Six of these hold a servo motor's three body sections together, 3,600 a year. Measure from the mouth of the tapped hole in the front section.

- Front: an M5 thread in cast aluminium, full for 11.5 mm, in a hole 14 mm deep.
- Rear: a washer face at 161 mm, then a 1 mm washer and an M5 locknut 6.2 mm high.
- On the way it passes a channel 6.6 mm high between magnets and a 5.5 mm hole in the rear section.
- Friction at the joints, at 68 mm radius, must carry 50 N·m. With a coefficient of 0.15 that takes at least 820 N in each.
- The rear section is lowered over all six together, so they must stand in place first.
- Damp air, up to about 100 °C.

Since these parts must stand up before the rear section arrives, a headless stud does what a long screw cannot. The length adds up as 10 mm in the aluminium, 161 to the washer face, 7.2 for washer and nut, and 1.8 standing out: 180 mm. Ten millimetres is twice the diameter, which suits a thread in cast aluminium, and it stays within the 11.5 mm of full thread. Nothing in the hole stops the stud at that depth, and the locknut drags on it as it turns, so each stud is set with thread lock, which must cure before the nut goes on.

Bright C45 rod of 5 mm needs no turning along its length; only the ends are machined, then it is zinc plated. At 4 kN of preload the stress is 4,000 / 14.2 = 282 N/mm², with nearly five times the clamp that friction needs.

Both ends have 16 mm of thread. At the rear it begins 8 mm ahead of the nut, and equal ends mean one lathe program and no wrong way round. The tips are chamfered to 3.8 mm, below the thread's root, so they start easily.

The model, in build123d:

```python
"""Tie stud. Its front tip is at z = 0, so the mouth of the tapped hole is at z = 10."""

from build123d import *

STUD_SIZE = 5
STUD_L = 180


def half_section(*corners):
    """The sketch to revolve, from corners (diameter, z)."""
    with BuildSketch(Plane.XZ) as section:
        with BuildLine():
            Polyline(*[(d / 2, z) for d, z in corners], close=True)
        make_face()
    return section.sketch


STUD_END = [(0.8 * STUD_SIZE - 0.2, 0), (STUD_SIZE, 0.1 * STUD_SIZE + 0.1)]  # chamfered to below the thread's root

with BuildPart() as stud:  # threaded at both ends
    revolve(half_section((0, 0), *STUD_END, *[(d, STUD_L - z) for d, z in STUD_END[::-1]], (0, STUD_L)), Axis.Z)

result = stud.part
```
